- Two of these turn the drive of a robot vacuum through a right angle, from a vertical shaft to the wheel axle, at equal speed. One design serves both places.
- Both shafts are 4 mm steel, with a knurl that stands 0.1 proud under the gear. Distances run from the point where their axes cross.
- On the vertical shaft a collar stops the gear's far end at 11.2 mm. On the axle a collar stops its near end at 4.3 mm. The collars are 5.6 across.
- The gear on the axle runs in a half-round trough of 8 mm radius.
- Torque 0.1 N m running, 0.3 N m at the peak, at 111 rpm.
- Greased once, in a closed housing.
- 100,000 a year.

The two collars fix the length: one end face at 4.3 mm and the other at 11.2 mm from the crossing. With both in one part, the same gear seats correctly in either place.

There are 12 straight teeth of module 1.25 on a 45-degree cone. They are trimmed to 14.8 mm outside, which leaves 0.6 mm in the trough. Over the toothed length the mean pitch radius is about 5.9 mm, so the peak puts 0.3 / 0.0059 = 51 N on a tooth. I estimate 45 MPa at its root, to be tested. That is why I choose nylon with 30 % glass.

Moulding gives finished teeth at this volume. The mould parts behind them and is fed through the hub.

The hub is 7.5 mm across. Its 3.96 mm bore grips the shaft lightly, and the knurl carries the torque. Both ends are chamfered, as the gear is pressed on from either end.

CAD program (CadQuery, mm):

```python
"""Mitre gear."""

import math
import cadquery as cq

FINE_DRAFT = 0.6
GRIP = 0.04
MITRE_TEETH, MITRE_MODULE, MITRE_R, MITRE_FRONT, MITRE_BACK, MITRE_HUB = 12, 1.25, 7.4, 4.3, 7.8, 11.2
SHAFT_D = 4
HUB_D = 6.5
MODULE = 0.5
PRESSURE_ANGLE = 20
BACKLASH = 0.05


def lean(height, angle=FINE_DRAFT):
    """How far a drafted wall moves in over its height."""
    return abs(height) * math.tan(math.radians(angle))


def polar(r, angle):
    return r * math.cos(math.radians(angle)), r * math.sin(math.radians(angle))


def turned(points):
    """A solid of revolution about z; the points give radius and height."""
    return cq.Workplane("XZ").polyline(points).close().revolve(360, (0, 0, 0), (0, 1, 0))


def involute(angle):
    return math.tan(angle) - angle


def half_tooth(r, teeth, module):
    """Half the angle, in degrees, that an involute tooth takes at the radius r."""
    pressure = math.radians(PRESSURE_ANGLE)
    pitch_r = module * teeth / 2
    thick = module * math.pi / 2 - BACKLASH * module / MODULE
    return math.degrees(thick / 2 / pitch_r + involute(pressure) - involute(math.acos(min(pitch_r * math.cos(pressure) / r, 1))))


def toothed(teeth, flank, z):
    """A gear's outline at z; flank gives radius and half angle at a tooth's root, middle and tip."""
    root_r, root_angle = flank[0]
    plan = cq.Workplane("XY", origin=(0, 0, z)).moveTo(*polar(root_r, -root_angle))
    for k in range(teeth):
        at = 360 * k / teeth
        rising, falling = ([polar(r, at + s * a) for r, a in flank] for s in (-1, 1))
        plan = (
            plan.threePointArc(rising[1], rising[2])
            .lineTo(*falling[2])
            .threePointArc(falling[1], falling[0])
            .lineTo(*polar(root_r, at + 360 / teeth - root_angle))
        )
    return plan.close().val()


def make_mitre_gear():
    """Straight bevel teeth, whose cones meet at the origin; the hub points to +z."""
    cone = MITRE_MODULE * MITRE_TEETH / 2 * math.sqrt(2)
    flank = []
    for k in (-1.25, 0, 1):
        height = k * MITRE_MODULE
        flank.append((math.tan(math.pi / 4 + math.atan(height / cone)),
                      half_tooth(cone + height, MITRE_TEETH * math.sqrt(2), MITRE_MODULE) * math.sqrt(2)))
    outlines = [toothed(MITRE_TEETH, [(r * z, a) for r, a in flank], z) for z in (MITRE_FRONT, MITRE_BACK)]
    teeth = cq.Workplane(obj=cq.Solid.makeLoft(outlines, True))
    rim = cq.Workplane("XY", origin=(0, 0, MITRE_FRONT - 1)).circle(MITRE_R).extrude(MITRE_BACK - MITRE_FRONT + 2)

    hub_r = (HUB_D + 1) / 2
    hub = turned([
        (0, MITRE_BACK),
        (hub_r + lean(MITRE_HUB - MITRE_BACK), MITRE_BACK),
        (hub_r, MITRE_HUB),
        (0, MITRE_HUB),
    ])

    # The bore, with a lead-in at each mouth
    bore_r, size = (SHAFT_D - GRIP) / 2, 0.3
    bore = turned([
        (0, MITRE_FRONT),
        (bore_r + size, MITRE_FRONT),
        (bore_r, MITRE_FRONT + size),
        (bore_r, MITRE_HUB - size),
        (bore_r + size, MITRE_HUB),
        (0, MITRE_HUB),
    ])
    return teeth.intersect(rim).union(hub).cut(bore)


result = make_mitre_gear()
```
